- One of a pair that joins a travelling nut to the crank of a prosthetic finger.
- Datum: the knuckle axis. The crank pin, 2.96 mm, moves on a 10 mm radius, from 45° below the forward direction to 45° below the rearward.
- The nut's trunnion, also 2.96 mm, runs 8.5 mm below the knuckle, from 11.9 mm behind it (open) to 26.0 mm (fist).
- Sideways there are 1.85 mm between the nut's cheek and the housing wall.
- In the open position the link's edge is the finger's end stop. It lands on a flat 3 mm long, 2.7 mm from the line through both pins.
- Load: 215 N, pull or push.
- Sweat and dust reach it.
- 960 a year.

The pin positions give 19 mm between centres at both ends of the stroke. The stop face sets the half width at 2.7 mm. So the link is a plain slot shape, 5.4 mm wide, whose straight edge lands flat on the stop.

A thickness of 1.5 mm leaves 0.35 mm of side play in the 1.85 mm gap. Beside the 3 mm eye, 215 N acts on (5.4 − 3) × 1.5 = 3.6 mm², about 60 MPa, which 304 stainless carries easily and without plating.

A flat part is cheapest cut by laser from sheet, but a laser edge is too rough for a bearing. Both eyes are therefore drilled and reamed to 3 mm in a jig, which also fixes their distance. Small lead-ins at the mouths help the pins in.

The model, in FreeCAD:

```python
"""Drive link. The origin is the centre of the nut's eye, not the knuckle axis; x runs to the crank pin's eye, z through the thickness from the face with the lead-ins."""

import FreeCAD as App
import Part
from FreeCAD import Vector

LEAD_IN = 0.6  # a reamed hole is sunk this much wider at its mouth
PIN_D = 3
PULL_L = 19
PULL_T = 1.5
PULL_R = 2.7
Z = Vector(0, 0, 1)


def reamed(at, along, d, depth):
    sink = round(d + LEAD_IN, 1)
    bore = Part.makeCylinder(d / 2, depth, at, along)
    return bore.fuse(Part.makeCone(sink / 2, d / 4, sink / 2 - d / 4, at, along))


def drill(part, *holes):
    """Cuts the holes from the part that is being built."""
    for hole in holes:
        part = part.cut(hole)
    return part


PULL_HOLES = [reamed(Vector(x, 0, 0), Z, PIN_D, PULL_T) for x in (0, PULL_L)]

outline = Part.Wire([
    Part.LineSegment(Vector(0, -PULL_R, 0), Vector(PULL_L, -PULL_R, 0)).toShape(),
    Part.Arc(Vector(PULL_L, -PULL_R, 0), Vector(PULL_L + PULL_R, 0, 0), Vector(PULL_L, PULL_R, 0)).toShape(),
    Part.LineSegment(Vector(PULL_L, PULL_R, 0), Vector(0, PULL_R, 0)).toShape(),
    Part.Arc(Vector(0, PULL_R, 0), Vector(-PULL_R, 0, 0), Vector(0, -PULL_R, 0)).toShape(),
])
link = Part.Face(outline).extrude(Z * PULL_T)
link = drill(link, *PULL_HOLES)

result = link
Part.show(result)
```
